A power transformer's outermost winding is stranded wire, which needs a cover that binds it down and keeps it off the ferrite core.

- The finished coil has a radius of 17.3 mm and fills the 32.4 mm between two bobbin flanges.
- The flanges have a radius of 17.85 mm. The core is pushed over them afterwards, and its outer legs stand 18.5 mm from the coil's axis.
- The winding's four ends leave through one flange, about 15.5 mm from the axis, and not through the coil's outside.
- The winding carries up to 58 V at about 100 kHz. Insulation from the mains lies further in and isn't this part's task.
- Cooling air reaches about 56 °C, and the copper is warmer.
- Four transformers a module, so 40,000 a year.

This cover only has to hold the strands and part 58 V from the core, so a few tenths of a millimetre of film are enough. I use polyester tape with its own adhesive, wound on while the bobbin is still on the winding machine. It needs no tool of its own and pulls the strands down as it goes.

The tape covers the full 32.4 mm between the flanges, so the end turns are held as well. It builds up 0.3 mm, from a radius of 17.3 to 17.6 mm. That stays 0.25 mm below the flange rims, so the core slides over the flanges without catching the tape, and 0.9 mm remains to its outer legs.

The wire ends leave through the flange, inside the coil's radius. The wrap can therefore be a plain closed sleeve without slots.

The part in OpenSCAD (millimetres):

```openscad
// Transformer wrap.

$fn = 96;
eps = 0.01;

PRIMARY_WIRE = 1.75;
SECONDARY_BUNDLE = 1.7;
LAYER_TAPE = 0.1;
BARRIER_TAPE = 0.3;
WRAP_TAPE = 0.3;

length = 35.2;
wall = 1.4;
coil_end = length / 2 - wall;

// radii of the wrap
inside_r = 9.9 + 2 * PRIMARY_WIRE + LAYER_TAPE + BARRIER_TAPE + 2 * SECONDARY_BUNDLE + LAYER_TAPE;
outside_r = inside_r + WRAP_TAPE;

module tube(outside, bore, length, start = 0) {
    translate([0, 0, start])
        difference() {
            cylinder(d = outside, h = length);
            translate([0, 0, -eps])
                cylinder(d = bore, h = length + 2 * eps);
        }
}

tube(2 * outside_r, 2 * inside_r, 2 * coil_end, -coil_end);
```
